The moving head of a food printer holds a motor, a heater and wiring, all of which staff must not touch. This part encloses its front and sides. Origin: barrel axis, y rearward; mm.
- Contents: two shelves, 45 wide, from y −23 to 43, with front corners cut off by 5. From the lower one's underside to the upper one's top is 86.8.
- The back is closed by the head's own spine, whose rear face is at y 43. Two bush housings, 50 wide, are screwed to that face; their tops are 8.8 below the upper shelf's top.
- A flat lid, 48 × 68 with 5 mm front corners, is joined to its top for good and carries the screws.
- It lifts off upward for service.
- The head travels sideways, so mass counts. At each end of travel the columns are 40 from the barrel axis.
- Visible, wiped daily. 400 a year.

Since the spine closes the back and the lid the top, a plain U is enough: one blank with two bends. Open at the rear and below, it slides straight down over the head.

It is 48 mm wide in 1.2 mm sheet, which leaves 0.3 mm beside each shelf and 16 mm to the columns. The front stands at y −25, 0.8 mm clear of the shelves. The bends have a 5 mm outer radius to match the lid, and the shelves' cut corners make room for them. The height of 86.8 mm ends level with the lower shelf.

At the rear, the side walls end at y 42.5, which leaves 0.5 mm to the bush housings. These begin at y 43 and stand out 1 mm past the cover on each side. Walls as long as the lid would end just there, with no gap, and the coat on the edges, or a wall bent slightly long, would scrape on them. The lid lies above the housings and keeps its 68 mm.

Aluminium 5052 bends to that radius without cracking and welds well. The U holds about 19 cm³ of metal, so it weighs some 50 g; steel would add 100 g to the moving head. The edges are tumbled, and the cover is powder coated together with its lid, so the weld is sealed and wipes clean.

The part in FreeCAD (millimetres):

```python
"""Head cover."""

import FreeCAD as App
import Part
from FreeCAD import Vector

SKIN = 1.21
COVER_W, COVER_Y, COVER_Z, COVER_R = 48, (-25, 43), (182, 270), 5  # y about the barrel's axis
HOUSING_GAP = 0.5  # from the side walls to the bush housings, which begin at the lid's rear edge


def rounded_block(half, front, back, height, radius):
    """A block on z = 0 with its two upright front edges rounded."""
    block = Part.makeBox(2 * half, back - front, height, Vector(-half, front, 0))
    corners = [
        e for e in block.Edges
        if abs(e.CenterOfMass.y - front) < 1e-6 and abs(e.CenterOfMass.z - height / 2) < 1e-6
    ]
    return block.makeFillet(radius, corners)


half, front, back = COVER_W / 2, COVER_Y[0], COVER_Y[1] - HOUSING_GAP
height = COVER_Z[1] - COVER_Z[0] - SKIN

outside = rounded_block(half, front, back, height, COVER_R)
# the inside runs out past the open rear
inside = rounded_block(half - SKIN, front + SKIN, back + 1, height + 2, COVER_R - SKIN)
cover = outside.cut(inside.translated(Vector(0, 0, -1)))

result = cover
Part.show(result)
```
